- Upper half of the cover round an exoskeleton's right hip beam and arm; it hides the cables and keeps fingers out. One a year, indoors, hand loads only.
- Datum: middle of the hip axis; x outward, y forward, z up.
- Beam: y −226 to −180, top at z 22 but sunk to z 0 from x 169 to 231, ending at x 256.5. The arm goes on forward from there at x 244.5 to 272.5.
- M3 threads in their tops at (246, −203) and (258, −173).
- Cables up to 6 mm run ahead of the beam and inboard of the arm; they come in from above at x 146 to 185. Their connector sits on the arm's inner face, at x 231.5 to 244.5, y −152 to −116, z −14 to 24.
- An actuator cap, 46 mm across, stands over (194, −203), its underside at z 42; the beam rises round it by up to 19°, about a pivot at x 105, z 0.
- The actuator hangs in a pod, open below and on its inner side, where its lower end stands 40 mm from the backpack. With the beam fully up, the pod's lower edge stands 29.3 mm above the beam's middle.
- Round the hip axis turns the thigh's cover, radius 75 mm, from x 224 outward; where the arm enters, it is open from x 227 to 308. Its straight rear edge swings back by up to 22°. The arm's stop tooth reaches radius 66 mm.
- The lower half meets it at z −14.

One curved, thin-walled cover calls for no tool, so it is laser-sintered in PA12 and painted. The wall is 2 mm.

The cover is an L. It follows the beam from x 140 and turns forward along the arm. Its walls stand 15 mm ahead of the beam and 14.5 mm inboard of the arm, which makes the channel for the cables and their connector, 13 mm thick.

A slot 54 mm wide in the top lets the actuator's cap dip in as the beam rises, with 4 mm free at each side. It is open at the inner end. A cut beside it lets the cables down.

The slot alone would let fingers in. As the beam rises, the gap between cap and beam shrinks from 42 mm to about 4 mm, and the actuator pulls them together with up to 3.5 kN. So a pleated apron of stout cloth closes the gap up to the pod and, inboard of it, across to the backpack. It is held outside all three with hook tape 20 mm wide. On the cover the tape runs outboard of the screws; on the pod it runs 15 mm above the edge, where the folds have room when the beam is up, and above the opening for the cables. Flat plastic stays in the folds keep a finger from pushing the slack in.

With the beam 17° down, the cover's tape is about 110 mm from the pod's edge. With the 15 mm above the edge that makes 125 mm, so the apron is 140 mm long between its tapes. Pod and backpack meet only about 200 mm above the pod's lower end, so a flat gusset of the same cloth closes the wedge between them, front and rear. Their designers are asked to add the tape to both. The apron isn't modelled yet, and until it is fitted the beam mustn't be driven.

With the beam fully up, an untrimmed pod would leave only 0.3 mm under its edge, which sintering and paint can use up. The pod's designer is asked to trim that edge by 1 mm, which leaves 1.3 mm. This cover can't sink by 1 mm instead, as its bevelled edge passes the connector's rounded corner by only 0.6 mm.

Toward the hip the top climbs over the turning parts. It is cut back to radius 77 mm beside the thigh and 68 mm round the stop tooth, so each has 2 mm free radially. When the thigh swings right back, its straight edge reaches past that radius and passes 1 mm inboard of the cover's wall.

Two 11 mm bosses stand on the beam and the arm. The screw heads are sunk in them and clamp 3 mm of nylon. A 0.4 mm gap at the seam takes up tolerance.

CAD program (build123d, mm):

```python
"""Right beam cover top."""

import math
from functools import cache
from build123d import *

HIP_X = 298
BEAM_Y = -203
CLEAR = {2.5: 2.9, 3: 3.4, 4: 4.5, 5: 5.5, 6: 6.6, 8: 9, 10: 11}
COVER_BOSS = 11
WALL, SEAM = 2, 0.4  # sintered covers
ARM_Z = (-53.5, -41.5)
TOOTH_R = 66
BEAM_WEB = (-22, 0)
BEAM_H = 44
BEAM_COVER_X, BEAM_COVER_Y, BEAM_COVER_Z, ARM_COVER_X = 140, (-241, -163), (-29, 29), (228, 295)
BEAM_COVER_SEAM, BEAM_COVER_SCREWS = -14, [(246, BEAM_Y, BEAM_H / 2), (150, BEAM_Y, BEAM_WEB[0]), (258, -173, BEAM_H / 2), (258, -103, -BEAM_H / 2)]
HIP_R = 75
CUT, ADD, KEEP = Mode.SUBTRACT, Mode.ADD, Mode.INTERSECT


def outline(corners):
    """A polygon through (x, y) or (x, y, corner radius)."""
    spots, ends = [Vector(c[0], c[1]) for c in corners], []
    for k, corner in enumerate(corners):
        here, r = spots[k], corner[2] if len(corner) > 2 else 0
        back, on = (spots[k - 1] - here).normalized(), (spots[(k + 1) % len(spots)] - here).normalized()
        half = math.acos(max(-1, back.dot(on))) / 2
        reach = r / math.tan(half)
        ends.append((here + back * reach, r and here + (back + on).normalized() * (r / math.sin(half) - r), here + on * reach, r))
    with BuildSketch() as sketch:
        with BuildLine():
            for k, (start, middle, end, r) in enumerate(ends):
                if (start - ends[k - 1][2]).length > 1e-6:
                    Line(ends[k - 1][2], start)
                if r:
                    ThreePointArc(start, middle, end)
        make_face()
    return sketch.sketch


def oblong(x, y, r=0):
    return outline([(x[0], y[0], r), (x[1], y[0], r), (x[1], y[1], r), (x[0], y[1], r)])


def slab(sketch, low, high, mode=ADD, plane=Plane.XY):
    """Extrudes a sketch between two heights over a plane."""
    extrude(plane.offset(low) * sketch, amount=high - low, dir=plane.z_dir, mode=mode)


def block(x, y, z, mode=ADD):
    add(Solid.make_box(x[1] - x[0], y[1] - y[0], z[1] - z[0], Plane((x[0], y[0], z[0]))), mode=mode)


def rounds(points, d, z0, z1, mode=ADD, plane=Plane.XY):
    with Locations(*(plane.location * Pos(x, y, (z0 + z1) / 2) for x, y in points)):
        Cylinder(d / 2, abs(z1 - z0), mode=mode)


def holes(points, d, z0, z1, plane=Plane.XY):
    rounds(points, d, z0, z1, CUT, plane)


def largest(shape):
    with BuildPart() as main:
        add(max(shape.solids(), key=lambda solid: solid.volume))
    return main.part


SIDE = Plane.YZ  # sketch (forward, up), height along x


def beam_cover_skin(wall):
    (rear, front), (low, high), (inner, outer) = BEAM_COVER_Y, BEAM_COVER_Z, ARM_COVER_X
    past = 2 * wall
    with BuildPart() as skin:
        slab(outline([(BEAM_COVER_X - past, rear + wall), (outer - wall, rear + wall, 16 - wall), (outer - wall, -30), (inner + wall, -30),
                      (inner + wall, front - wall, 16 + wall), (BEAM_COVER_X - past, front - wall)]), -60, 70)
        slab(outline([(-260, low + wall), (0, low + wall), (0, 76 - wall), (-112, high - wall, 120 + wall), (-260, high - wall)]), 100, 320, KEEP, SIDE)
        ends = [e for e in skin.edges() if e.bounding_box().size.Z < 50 and e.center().X > BEAM_COVER_X + 1 and e.center().Y < -31]
        chamfer(ends, 6 - wall * 0.6)
    return skin.part


@cache
def beam_cover():
    with BuildPart() as cover:
        add(beam_cover_skin(0))
        add(beam_cover_skin(WALL), mode=CUT)
        holes([(0, 0)], 2 * TOOTH_R + 4, 200, 320, SIDE)
        holes([(0, 0)], 2 * HIP_R + 4, 200, HIP_X + ARM_Z[0] - 8, SIDE)
        block((200, 320), (-98, 0), (-40, -BEAM_H / 2), CUT)  # in the lower half only: a stop on the thigh swings in here
        slab(oblong((100, 236), (-230, -176), 22), 10, 40, CUT)  # the actuator's cap dips in here; a cloth apron keeps fingers out
        block((100, 196), (-180, BEAM_COVER_Y[1] - WALL - 0.5), (10, 40), CUT)  # the looms dive in here
    return cover.part


def beam_cover_half(way):
    with BuildPart() as half:
        add(beam_cover())
        block((100, 320), (-260, 0), (BEAM_COVER_SEAM + SEAM, 90) if way > 0 else (-60, BEAM_COVER_SEAM), KEEP)
        for x, y, z in BEAM_COVER_SCREWS:
            if z * way > 0:
                rounds([(x, y)], COVER_BOSS, z, BEAM_COVER_Z[way > 0] - way)
                holes([(x, y)], CLEAR[3], 0, way * 50)
                holes([(x, y)], 6.5, z + way * 3, way * 50)
    return largest(half.part)


@cache
def make_right_beam_cover_top():
    return beam_cover_half(1)


result = make_right_beam_cover_top()
```
